Design the front half of a toy grabber's handle. Datum: middle of the heel on the parting plane, Y up, Z forward; mm.

- User: four fingers of 16 each pull a bar toward the heel, with up to 300 N.
- Bar: 83.5 long, 12 high, 12 thick, its underside sliding from Y 51 to 31. End tabs, 3 thick and 12 high, reach X ±47.25 and must stop there, at up to 121 N each.
- Bar's stem: passes up the middle, 12.2 wide, with teeth out to X 8, and 12 thick above Y 108.5 at rest. There it is a tray, open to the front, for a slender spring and a 9 mm washer, which must stay out of reach. Below lies a shank, 6.2 wide and 12 thick, with a 3.8 mm slot down its front and a fin 3 thick on either side, out to the full 12.2.
- Post: 27 wide, 10.5 deep, enters from above to Y 110, with a flange 31 × 3 at its end. It tapers by 3° a side toward the front, where its edges are rounded to 2.5. Its end bears a gate mark on the side of negative X. A rod inside pulls it down with up to 92 N. It must not rattle.
- Rear half: screw holes at (±43, 11.5), (±26, 94), (±17.6, 123.5). The screws are 2.5 × 10 and reach Z 5.8. Round each hole, a recess 5.6 wide and 0.8 deep takes a spigot. Above Y 107 the rear half's face stands 0.5 back from the parting plane, so that the neck's screws clamp the post.
- Clicker root: 1.5 × 6, from (8.8, 88.7), reaches Z 6.5 and needs capping.
- A 2 mm driver passes along the axis.
- 100,000 yearly; dark metallic.

Four fingers and the stem between them need 76 mm, so the loop's opening is 85 mm wide. The outside is 106 mm, with edges rounded to 4.5 mm for the hand.

It is ABS in a two-plate mould, with 1.4 mm walls and 3° of draft, painted. Everything inside stands up from the floor, so no slide is needed.

The ends of the slots for the tabs stop the bar. A thin wall alone would be a poor stop, so a rib stands beside it on each side. Together they bear 121/(3 × 2.5) = 16 MPa, shared with the rear half.

Two ribs in the neck fit the post without play, and its flange lies between the lower of them and a third. A rib along the middle, 4.75 mm from the parting plane, fences the stem's open side and keeps the spring from bowing out. Notches in heel and opening leave 3.6 mm for the driver. Six bosses with 2 mm pilots take screws from behind.

The model, in CadQuery:

```python
"""Handle front."""

import math
import cadquery as cq

WALL, DRAFT, RIB, RIB_DRAFT, RIB_REACH, TRAY_DRAFT = 1.5, 3, 1.1, 0.6, 18.5, 1
PLAY, SEAT = 0.25, 0.1  # between faces that slide, and faces that only locate
BACK, FRONT = -1, 1
WELL_BOSS_D = 7.6
BOSS_D = 5.4
BOSS_SPIGOT = 0.8
PILOT_D = 2
LEAD_IN = 0.3
WRIST = 275  # above the heel of the handle
POST_W, POST_T, POST_EDGE_R = 27, 21, 2.5
POST_END = -165
FLANGE_L = 3
STROKE = 20
DRIVER_WAY = 3.6
SEAT_WASHER_D = 9
TRAY_T = 12
TRAY_WALL = 1.3
HANDLE_FENCE = SEAT_WASHER_D / 2 + PLAY
FENCE_LEAD_IN = 0.7
HANDLE_W, HANDLE_T, HANDLE_SHOULDER, HANDLE_TOP, HANDLE_WALL = 106, 16, 94, 110, 1.4
HANDLE_HEEL_R, HANDLE_SHOULDER_R, HANDLE_EDGE_R = 16, 12, 4.5
OPENING_W, OPENING_LOW, OPENING_HIGH, OPENING_R = 85, 18, 84, 5
NECK_W, NECK_T, NECK_LOW, NECK_HIGH, NECK_R, NECK_EDGE_R = 48, 25, 98, 132, 4, 3
NECK_LAND = 2.2
HANDLE_SCREWS = [(way * x, y) for x, y in ((43, 11.5), (26, 94), (17.6, 123.5)) for way in (-1, 1)]
BAR_AT = 51
BAR_W = 83.5
BAR_H = 12
TAB_L = 5.5
TAB_T = 3
STOP_RIB_L = 12
PROP_RIB_L = 12
STEM_W = 12.2
TOOTH_ROOT = 7.2
TOOTH_H = 0.8
CLICKER_X = 8.8
CLICKER_AT = 88.7
CLICKER_ROOT_T = 1.5
CLICKER_ROOT_L = 6
CLICKER_COLLAR = 2.5
SHANK_W, TRAY_AT = DRIVER_WAY + 2 * TRAY_WALL, OPENING_HIGH + HANDLE_EDGE_R + STROKE - BAR_AT


def oblong(x0, x1, y0, y1, radius=0.0):
    sketch = cq.Sketch().push([((x0 + x1) / 2, (y0 + y1) / 2)]).rect(abs(x1 - x0), abs(y1 - y0)).reset()
    if radius:
        sketch = sketch.vertices().fillet(radius).reset()
    return sketch


def block(x0, x1, y0, y1, height, taper=0.0, radius=0.0):
    """An oblong raised from the parting plane, narrowing upward by its taper."""
    return cq.Workplane("XY").placeSketch(oblong(x0, x1, y0, y1, radius)).extrude(height, taper=taper)


def flared_block(x0, x1, y0, y1, z, height, draft, radius=0.0):
    """An oblong raised from z, widening upward by its draft."""
    (x0, x1), (y0, y1) = sorted((x0, x1)), sorted((y0, y1))
    grow = height * math.tan(math.radians(draft))
    foot = oblong(x0, x1, y0, y1, radius)
    head = oblong(x0 - grow, x1 + grow, y0 - grow, y1 + grow, radius + grow if radius else 0.0)
    return (
        cq.Workplane("XY")
        .placeSketch(foot.moved(cq.Location((0, 0, z))), head.moved(cq.Location((0, 0, z + height))))
        .loft()
    )


def discs(diameter, places, z, height, taper):
    """Round bosses or holes from z, narrowing by their taper; a negative height goes down."""
    end_radius = diameter / 2 - abs(height) * math.tan(math.radians(taper))
    cone = cq.Solid.makeCone(
        diameter / 2, end_radius, abs(height), cq.Vector(0, 0, 0), cq.Vector(0, 0, math.copysign(1, height))
    )
    return cq.Workplane(obj=cq.Compound.makeCompound([cone.moved(cq.Location((x, y, z))) for x, y in places]))


def rod_along_y(diameter, y0, y1, x=0.0, z=0.0):
    return cq.Workplane("XZ", origin=(x, y0, z)).circle(diameter / 2).extrude(-(y1 - y0))


def rib(x0, x1, y0, y1, tip=0.0):
    """A rib that thickens from its tip toward the shell's floor."""
    return flared_block(x0, x1, y0, y1, tip, RIB_REACH - tip, RIB_DRAFT)


def long_rib(x, y0, y1, tip=0.0):
    return rib(x - RIB / 2, x + RIB / 2, y0, y1, tip)


def pilot_hole(x, y, z0, z1):
    hole = discs(PILOT_D + SEAT / 2, [(x, y)], z0, z1 - z0, RIB_DRAFT)
    return hole.union(discs(PILOT_D + 2 * LEAD_IN, [(x, y)], z0, LEAD_IN, 45))


def post_block(inset, y0, y1):
    """A length of half the post; a negative inset makes it larger."""
    return (
        block(inset - POST_W / 2, POST_W / 2 - inset, y0, y1, POST_T / 2 - inset, DRAFT)
        .edges("|Y and >Z")
        .fillet(POST_EDGE_R - inset)
    )


def stem_window(side, y0, y1):
    """The way for the stem's tray through a wall, wider on the side of its teeth."""
    return block(
        -side * (STEM_W / 2 + PLAY), side * (TOOTH_ROOT + TOOTH_H + 2 * PLAY), y0, y1, TRAY_T / 2 + PLAY, TRAY_DRAFT
    )


def tray_fence(y0, y1, tip, skin):
    """A rib along the middle of the stem's tray, with a lead-in at its upper end."""
    return long_rib(0, y0, y1, tip).edges("<Z").edges(">Y").chamfer(FENCE_LEAD_IN).intersect(skin)


def shank_window():
    """The way for the stem's shank and its two fins through the top of the handle's opening."""
    shank, fins = (
        block(
            -width / 2 - PLAY,
            width / 2 + PLAY,
            OPENING_HIGH - 1,
            OPENING_HIGH + HANDLE_EDGE_R,
            thickness / 2 + PLAY,
            TRAY_DRAFT,
        )
        for width, thickness in ((SHANK_W, TRAY_T), (STEM_W, TAB_T))
    )
    return shank.union(fins)


def handle_outline(inset):
    half = HANDLE_W / 2
    points = [
        (-half, 0, 0),
        (half, 0, 0),
        (half, HANDLE_SHOULDER, 0),
        (POST_W / 2, HANDLE_TOP, 0),
        (-POST_W / 2, HANDLE_TOP, 0),
        (-half, HANDLE_SHOULDER, 0),
    ]
    outline = cq.Face.makeFromWires(cq.Wire.makePolygon([cq.Vector(*p) for p in points], close=True))
    for y, radius in ((0, HANDLE_HEEL_R), (HANDLE_SHOULDER, HANDLE_SHOULDER_R)):
        outline = outline.fillet2D(radius, [v for v in outline.Vertices() if abs(v.Center().y - y) < 1e-6])
    wires = cq.Workplane(obj=outline.outerWire()).toPending()
    return wires.offset2D(-inset, "intersection") if inset else wires


def neck_block(inset):
    return (
        block(
            inset - NECK_W / 2,
            NECK_W / 2 - inset,
            NECK_LOW + inset,
            NECK_HIGH - inset,
            NECK_T / 2 - inset,
            DRAFT,
            NECK_R - inset,
        )
        .edges(">Z")
        .fillet(NECK_EDGE_R - inset)
    )


def handle_skin(inset=0.0):
    """Half of the loop and its neck as a solid; with an inset, the room inside it."""
    opening = flared_block(
        -OPENING_W / 2 - inset,
        OPENING_W / 2 + inset,
        OPENING_LOW - inset,
        OPENING_HIGH + inset,
        0,
        HANDLE_T,
        DRAFT,
        OPENING_R + inset,
    )
    return (
        handle_outline(inset)
        .extrude(HANDLE_T / 2 - inset, taper=DRAFT)
        .cut(opening)
        .edges(">Z")
        .fillet(HANDLE_EDGE_R - inset)
        .union(neck_block(inset))
    )


def handle_ribs(side):
    end = WRIST + POST_END
    boss = WELL_BOSS_D if side == BACK else BOSS_D
    gap = 0 if side == BACK else SEAT  # the back half grips the clicker's root, the front half only caps it
    root = (side * (CLICKER_X - gap), side * (CLICKER_X + CLICKER_ROOT_T + gap), CLICKER_AT - gap, CLICKER_AT + CLICKER_ROOT_L + gap)
    ribs = (
        discs(boss, HANDLE_SCREWS, 0, NECK_T, -RIB_DRAFT)
        .union(rib(-NECK_W / 2, NECK_W / 2, end - HANDLE_WALL, end - SEAT))  # the post's flange lies between these two
        .union(rib(-NECK_W / 2, NECK_W / 2, end + FLANGE_L + SEAT, end + FLANGE_L + HANDLE_WALL))
        .union(rib(-NECK_W / 2, NECK_W / 2, NECK_HIGH - NECK_LAND, NECK_HIGH))  # the upper one of those and this one grip the post
        .union(rib(root[0] - side * RIB, root[1] + side * RIB, root[2] - RIB, root[3] + RIB, CLICKER_COLLAR))
    )
    for way in (-1, 1):  # one props the post's end against the rod's pull, one takes the tab at the end of the stroke
        ribs = ribs.union(long_rib(way * (POST_W - WALL) / 2, end - PROP_RIB_L, end - HANDLE_WALL / 2))
        ribs = ribs.union(long_rib(way * (BAR_W / 2 + TAB_L - RIB / 2 - PLAY), BAR_AT - STROKE - STOP_RIB_L, BAR_AT - STROKE + LEAD_IN))
    for x, y in HANDLE_SCREWS[-2:]:  # ties the neck's bosses to its wall
        ribs = ribs.union(rib(x, math.copysign(NECK_W, x), y - 0.3 * boss, y + 0.3 * boss))
    return ribs.intersect(handle_skin(HANDLE_WALL / 2)).cut(block(*root, HANDLE_T / 2, RIB_DRAFT))


def handle_half(side):
    end = WRIST + POST_END
    reach = BAR_W / 2 + TAB_L + 1
    return (
        handle_skin()
        .cut(handle_skin(HANDLE_WALL))
        .union(handle_ribs(side))
        .cut(post_block(0, end + FLANGE_L / 2, NECK_HIGH + 1))
        .cut(stem_window(side, end - 2 * HANDLE_WALL, end + 1))
        .cut(shank_window())
        .cut(rod_along_y(DRIVER_WAY, -1, OPENING_LOW + 1))
        .cut(block(0, -side * POST_W / 2, end - 2 * HANDLE_WALL, end, TAB_T / 2 + 1))  # clears the gate marks on the post's end
        .cut(block(-reach, reach, BAR_AT - STROKE, BAR_AT + BAR_H, TAB_T / 2 + PLAY))  # its ends stop the stroke
    )


front = (
    handle_half(FRONT)
    .union(tray_fence(BAR_AT - STROKE + TRAY_AT, WRIST + POST_END - SEAT, HANDLE_FENCE, handle_skin()))
    .union(discs(BOSS_D, HANDLE_SCREWS, 0, -BOSS_SPIGOT, 2 * DRAFT))
)
for x, y in HANDLE_SCREWS:
    front = front.cut(pilot_hole(x, y, -BOSS_SPIGOT, (NECK_T if y > NECK_LOW else HANDLE_T) / 2 - HANDLE_WALL))

result = front
```
